Each small stepper motor has two phases, wound one after the other on the same stator.

1. Stator: 14 mm long, eight poles 1.3 mm wide at 45°, coated 0.1 mm thick. Each phase takes every second pole, with alternating polarity.
2. Room on each pole: from 6.3 to 8.9 mm radius. Neighbouring coils must stay at least 0.8 mm apart for the winding needle. Copper fills half the room.
3. Current: 0.2 A, regulated by the driver from 4.8 V. Density at most 5.6 A/mm². The motor holds still for hours, so heat matters.
4. Rear end: a circuit board lies 3.0 to 3.8 mm behind the stator. Each phase has two holes in it, at 7.9 mm radius, 18° before one of its poles and 18° before the next.
5. Front end: the cap leaves 4 mm.

6,000 windings a year.

The driver sets the current, so the wire can be as thick as the room allows. Copper wire of 0.214 mm has 0.036 mm² of section and runs at 5.56 A/mm². Seventy turns fill half of the 5 mm² beside each pole.

A turn is about 37 mm long, so four coils give 5.1 ohms, and the phase gives off 0.2² × 5.1 = 0.2 W at rest. The price is that it can't be put straight across 4.8 V.

The winding is needle-wound in place, as one wire from tail to tail. Each coil deepens from 1.4 mm near the bore to 2.5 mm at the yoke, following the wedge-shaped slot and leaving a constant lane of 0.85 mm.

Three links join the four coils. They arch over the other phase's coils at the front, so the rear stays free for the board. The two tails run straight back through it and stand 0.5 mm out for soldering.

CAD program (build123d, mm):

```python
"""Phase winding. One phase, wound through from tail to tail; z = 0 is the stack's rear face. Each coil is the room that its turns fill."""

from math import cos, radians, sin, tan
from build123d import *

SHEET = 0.35
STATOR_SHEETS = 40
STATOR_L = STATOR_SHEETS * SHEET
POLES = 8
YOKE_AF = 18
POLE_W = 1.3
SHOE_BACK = 6.2
SLOT_COAT = 0.1
NEEDLE_LANE = 0.85  # stays free between two coils, for the winding needle
COIL_FROM, COIL_END = SHOE_BACK + SLOT_COAT, YOKE_AF / 2 - SLOT_COAT
WIRE_D = 0.214
POLE_PITCH = 360 / POLES
PHASE_ENDS, TAIL_RADIUS, TAIL_PROUD = (-18, 72), 7.9, 0.5  # degrees from the pole on the x axis to the phase's two tails, which run straight on through the board
INSULATOR_H = 3
BOARD_T = 0.8
UP = (Align.CENTER, Align.CENTER, Align.MIN)
QUARTERS = (0, 90, 180, 270)


def polar(radius, angle):
    return radius * cos(radians(angle)), radius * sin(radians(angle))


def radial(radius, z, angles):
    """Places on a cylinder, each with its z axis pointing outward."""
    return [Rot(Z=a) * Pos(radius, 0, z) * Rot(Y=90) for a in angles]


def strand(*points):
    """A run of the winding wire, straight or through a middle point."""
    path = Edge.make_three_point_arc(*points) if len(points) == 3 else Edge.make_line(*points)
    with BuildPart() as wire:
        with BuildSketch(Plane(path @ 0, z_dir=path % 0)):
            Circle(WIRE_D / 2)
        sweep(path=path)
    return wire.part


def coil_build(radius):
    """The layers on a pole deepen outward, up to the needle's lane."""
    half = radians(POLE_PITCH / 2)
    return radius * tan(half) - NEEDLE_LANE / 2 / cos(half) - POLE_W / 2 - SLOT_COAT


eye_l, eye_w, depth, build = STATOR_L + 2 * SLOT_COAT, POLE_W + 2 * SLOT_COAT, COIL_END - COIL_FROM, coil_build(COIL_FROM)
with BuildPart() as coil:
    with BuildSketch():
        RectangleRounded(eye_l + 2 * build, eye_w + 2 * build, build)
    extrude(amount=depth)
    draft(coil.faces().filter_by(Axis.Z, reverse=True), Plane.XY, -POLE_PITCH / 2)
    Box(eye_l, eye_w, depth, align=UP, mode=Mode.SUBTRACT)
radii = [COIL_END - (1 + 2 * i) * WIRE_D for i in range(3)]  # each link arches over the other phase's coil, at the front
link = strand(*[(*polar(r, -i * POLE_PITCH), -STATOR_L - coil_build(r) - lift * WIRE_D)
                for i, (r, lift) in enumerate(zip(radii, (-1, 4, -1)))])
tails = [strand((*polar(TAIL_RADIUS, a), 0), (*polar(TAIL_RADIUS, a), INSULATOR_H + BOARD_T + TAIL_PROUD)) for a in PHASE_ENDS]
with BuildPart() as winding:
    with Locations(radial(COIL_FROM, -STATOR_L / 2, QUARTERS)):
        add(coil.part)
    add([Rot(Z=-a) * link for a in QUARTERS[:-1]])
    add(tails)

result = winding.part
```
